Please design the upper half of the robot's lift-off helmet, in brand blue. Millimetres: x forward and y left from the robot's centre, z from the floor.

- Lower half: egg-shaped, 74.4 long and 70.6 wide about x -2. Its edge lies at z 102.2 in front and rises between x 6 and -22 to 111.2 behind. A lip stands 1.4 above the edge, 1.25 inside the skin. Holes of 2.7 come up through it at (16, ±25.3), ending at z 100, and at (-24, 0), ending at z 108.
- Window: 46.8 wide, open up to z 111. Walls 1.6 thick flank it below the edge, from (17.4, ±14) to (26.5, ±26).
- Memory board: top face at z 116.2, rear edge at x -0.25, holes of 2.7 at (3.75, ±19.5). Contacts push it up with 2 N.
- Catch tongues: 8.6 wide about x 0, reaching up to z 104.6; outer faces at y ±14.6 at z 103. They bend out 0.6 to release and need a stop soon after.

Children pull with up to 12 N. Top limit: z 145. Yearly need: 20,000.

The crown is a closed dome with bosses and ribs inside, all drawn one way, so it is moulded in blue ABS with the colour right through. The wall is 2.3 mm and the top comes to z 130.

The rim follows the lower half's edge with a 0.15 mm gap. Its inner half is cut back to 1.7 mm above that edge, so the 1.4 mm lip enters with 0.1 mm of side play and never bottoms.

Five bosses hang from the dome: three end on the lower half's holes, two on the board. Thread-forming screws come up from below, so none shows on top. The board's two bosses also take the contacts' 2 N.

Two ribs reach down to z 103.2 and stand 0.9 mm behind the tongues, enough for the 0.6 mm they need. The same ribs pass just behind the board's rear edge and key it.

The window's arch is cut into the front, and 1.6 mm walls carry on those below. A brow pad stands 0.2 mm proud.

The part in build123d (millimetres):

```python
"""Helmet crown."""

import functools
import math
from build123d import *

THIN = 1.4
DRAFT = 0.6
SHUT_DRAFT = 3
SEAM_GAP = 0.15
LIP_HEIGHT = 1.8
PILOT_D = 1.8
BOSS_D = 4.6
DECK_Z = 86.5
HELMET_WALL = 2.3
HELMET_TOP = 130
HELMET_SEAM_Z = 102.2
HELMET_X = -2
HELMET_LONG = 37.2
HELMET_WIDE = 35.3
HELMET_CHIN = 21.3
HELMET_FULL = (2.3, 2.15, 2.5)  # in plan, over the seam, under it
NAPE_RISE = 9
NAPE_X = -8
NAPE_RAMP = 14
WINDOW_HALF = 23.4
WINDOW_TOP = 111
WINDOW_SILL = 89.8
WINDOW_R = 0.8
BROW_ARC = ((29.2, -9), (30.1, 0), (29.2, 9))
BROW_WIDE = 2.6
BROW_RISE = 0.2
PORCH = ((17.4, 14), (26.5, 26))
PORCH_WALL = 1.6
HELMET_SCREWS = ((16, 25.3, 100), (16, -25.3, 100), (-24, 0, 108))
SOCKET_PLAY = 0.25
TONGUE_STOP = 0.9
DETENT_Z = 103
HEAD_FRONT = 17
HEAD_HALF = 13.8
BOARD_T = 1.2
EYE_BOARD_X = 5
POGO_BODY = (2.5, 108.3, 113.3)  # thickness, foot, top
PAD_X = EYE_BOARD_X - POGO_BODY[0] / 2
MEMORY_Z = 115
MEMORY_XS = (-8, 4)
MEMORY_SCREW_Y = 19.5


def tan(degrees):
    return math.tan(math.radians(degrees))


def toward(degrees, length=1):
    return length * math.cos(math.radians(degrees)), length * math.sin(math.radians(degrees))


class Post(BasePartObject):
    """A round boss or core pin from the level root to the level tip, d across at the tip, with draft."""

    def __init__(self, d, root, tip, draft=DRAFT, mode=Mode.ADD):
        long, foot = abs(tip - root), Plane((0, 0, root), z_dir=(0, 0, tip - root))
        solid = Solid.make_cone(d / 2 + long * tan(draft), d / 2, long, foot) if draft else Solid.make_cylinder(d / 2, long, foot)
        super().__init__(solid, mode=mode)


class Pad(BasePartObject):
    """A rib, block or pocket from the level root to the level tip, over xs and ys at the tip, with draft and corner radius r."""

    def __init__(self, xs, ys, root, tip, r=0, draft=DRAFT, mode=Mode.ADD):
        def outline(z, grow):
            wire = Wire.make_rect(abs(xs[1] - xs[0]) + 2 * grow, abs(ys[1] - ys[0]) + 2 * grow, Plane((sum(xs) / 2, sum(ys) / 2, z)))
            return wire.fillet_2d(r + grow, wire.vertices()) if r else wire

        super().__init__(Solid.make_loft([outline(root, abs(tip - root) * tan(draft)), outline(tip, 0)], ruled=True), mode=mode)


def both(half, about=0):
    return about - half, about + half


def ring(z, x, y, long, wide, full, lift=lambda x: 0, count=24):
    """A closed outline about (x, y) at height z, between an ellipse and a rectangle."""
    points = []
    for k in range(count):
        c, s = toward(150 + 360 * k / count)
        reach = (abs(c) ** full + abs(s) ** full) ** (-1 / full)
        points.append((x + long * reach * c, y + wide * reach * s, z + lift(x + long * reach * c)))
    return Wire([Edge.make_spline(points, periodic=True, parameters=list(range(count + 1)))])


def nape_lift(x):
    t = min(max((NAPE_X + 30 - x) / 60, 0), 1)
    return NAPE_RISE * t * t * (3 - 2 * t)


@functools.cache
def helmet_skin(inset=0):
    """An egg with a flat foot, whose widest line rises toward the nape."""
    plan, over, under = HELMET_FULL
    crown, chin, deep = HELMET_TOP - HELMET_SEAM_Z - inset, HELMET_CHIN - inset, HELMET_SEAM_Z - DECK_Z - inset
    rings = []
    for level in [-1, -0.93, -0.82, -0.66, -0.46, -0.24] + [toward(angle)[1] for angle in (0, 9, 18, 27, 36, 45, 54, 63, 72, 81, 88.5)]:
        share = 1 - abs(level)
        size = (1 - level ** over) ** (1 / over) if level >= 0 else (1 - (-level * deep / chin) ** under) ** (1 / under)
        z, x = (HELMET_SEAM_Z + level * crown, HELMET_X) if level >= 0 else (HELMET_SEAM_Z + level * deep, HELMET_X * share * (2 - share))
        rings.append(ring(z, x, 0, (HELMET_LONG - inset) * size, (HELMET_WIDE - inset) * size, plan - 0.25 * max(level, 0) ** 2, lambda x: nape_lift(x) * share * (share > 0.01)))
    return Solid.make_loft(rings)


def helmet_lap(inset):
    """The face on which the base's lip meets the crown."""
    return Solid.make_loft([ring(z, HELMET_X, 0, HELMET_LONG - inset - lean, HELMET_WIDE - inset - lean, 2.3) for z, lean in ((100, -0.05), (115, 0.15))])


def under_helmet_seam(lift=0):
    low, high = HELMET_SEAM_Z + lift, HELMET_SEAM_Z + NAPE_RISE + lift
    front, back = NAPE_X + NAPE_RAMP, NAPE_X - NAPE_RAMP
    with BuildPart() as part:
        with BuildSketch(Plane.XZ):
            with BuildLine():
                Bezier((front, low), (NAPE_X + NAPE_RAMP / 3, low), (NAPE_X - NAPE_RAMP / 3, high), (back, high))
                Polyline((back, high), (-80, high), (-80, 40), (80, 40), (80, low), (front, low))
            make_face()
        extrude(amount=80, both=True)
    return part.part


def window(grow=0):
    """The visor opening: square-shouldered above the seam, rounder below it."""
    points = []
    for k in range(24):
        c, s = toward(97.5 + 15 * k)
        full, high = (3, WINDOW_TOP - HELMET_SEAM_Z) if s > 0 else (2.4, HELMET_SEAM_Z - WINDOW_SILL)
        reach = (abs(c) ** full + abs(s) ** full) ** (-1 / full)
        points.append(((WINDOW_HALF + grow) * reach * c, HELMET_SEAM_Z + (high + grow) * reach * s))
    with BuildPart() as part:
        with BuildSketch(Plane.YZ.offset(HEAD_FRONT + 3)):
            with BuildLine():
                Spline(*points, periodic=True)
            make_face()
        extrude(amount=60)
    return part.part


@functools.cache
def helmet_form():
    """The helmet's outside, with the window's edge rounded."""
    form = helmet_skin() - window()
    return form.fillet(WINDOW_R, [edge for edge in form.edges() if edge.bounding_box().min.X > HEAD_FRONT + 3.5])


def head_side(z):
    return HEAD_HALF - (z - DECK_Z) * tan(SHUT_DRAFT)


def porch_walls(root, tip, start):
    """The two walls that lead from the window's sides to the face."""
    (x0, y0), (x1, y1) = PORCH
    with BuildPart() as part:
        with Locations(Pos(x0, y0) * Rot(0, 0, math.degrees(math.atan2(y1 - y0, x1 - x0)))):
            Pad((start, math.hypot(x1 - x0, y1 - y0)), (0, PORCH_WALL), root, tip)
        mirror(about=Plane.XZ)
    return part.part


@functools.cache
def make_helmet_crown():
    with BuildPart() as brow:
        with BuildSketch(Plane.XY.offset(WINDOW_TOP + 1)):
            SlotArc(Edge.make_three_point_arc(*BROW_ARC), BROW_WIDE)
        extrude(amount=12)
        add(helmet_skin(-BROW_RISE), mode=Mode.INTERSECT)
    with BuildPart() as inside:
        add(porch_walls(HELMET_TOP, HELMET_SEAM_Z + SEAM_GAP, 1.2))
        add(under_helmet_seam(LIP_HEIGHT + 0.1) - helmet_lap(HELMET_WALL + 0.25), mode=Mode.SUBTRACT)
        # Bosses for the base's screws and the memory board
        for x, y, seat in (*HELMET_SCREWS, *[(PAD_X, y, MEMORY_Z + BOARD_T) for y in both(MEMORY_SCREW_Y)]):
            with Locations((x, y)):
                Post(BOSS_D, HELMET_TOP, seat)
                Post(PILOT_D - 0.15, seat, seat + (7.4 if seat > MEMORY_Z else 17), mode=Mode.SUBTRACT)
        # Ribs that back the detent tongues and key the memory board
        for side in (1, -1):
            back = head_side(DETENT_Z) + SOCKET_PLAY + THIN + TONGUE_STOP
            Pad(both(0.5, PAD_X - MEMORY_XS[1] - 1), (side * back, side * (back + 11)), HELMET_TOP, DETENT_Z + 0.2)
        add(helmet_skin(0.7), mode=Mode.INTERSECT)
    with BuildPart() as part:
        add([helmet_form(), brow.part])
        add(under_helmet_seam(SEAM_GAP), mode=Mode.SUBTRACT)
        add(helmet_lap(HELMET_WALL / 2) & under_helmet_seam(LIP_HEIGHT - 0.1), mode=Mode.SUBTRACT)
        add([helmet_skin(HELMET_WALL), window()], mode=Mode.SUBTRACT)
        add(inside.part)
    return part.part


WIRE_D = 0.9
WIRE_BEND = 3.4


def wire(colour, *corners):
    """A lead from corner to corner, each one rounded."""
    points = [Vector(corner) for corner in corners]
    ways = [(b - a).normalized() for a, b in zip(points, points[1:])]
    through = [(points[0], ways[0])]
    for corner, before, after in zip(points[1:], ways, ways[1:]):
        back = WIRE_BEND * tan(before.get_angle(after) / 2)
        through += [(corner - before * back, before), (corner + after * back, after)]
    through.append((points[-1], ways[-1]))
    return {"d": WIRE_D, "finish": f"{colour} plastic", "through": [["frame", *[[round(c, 3) for c in v] for v in pair]] for pair in through]}


result = make_helmet_crown()
```
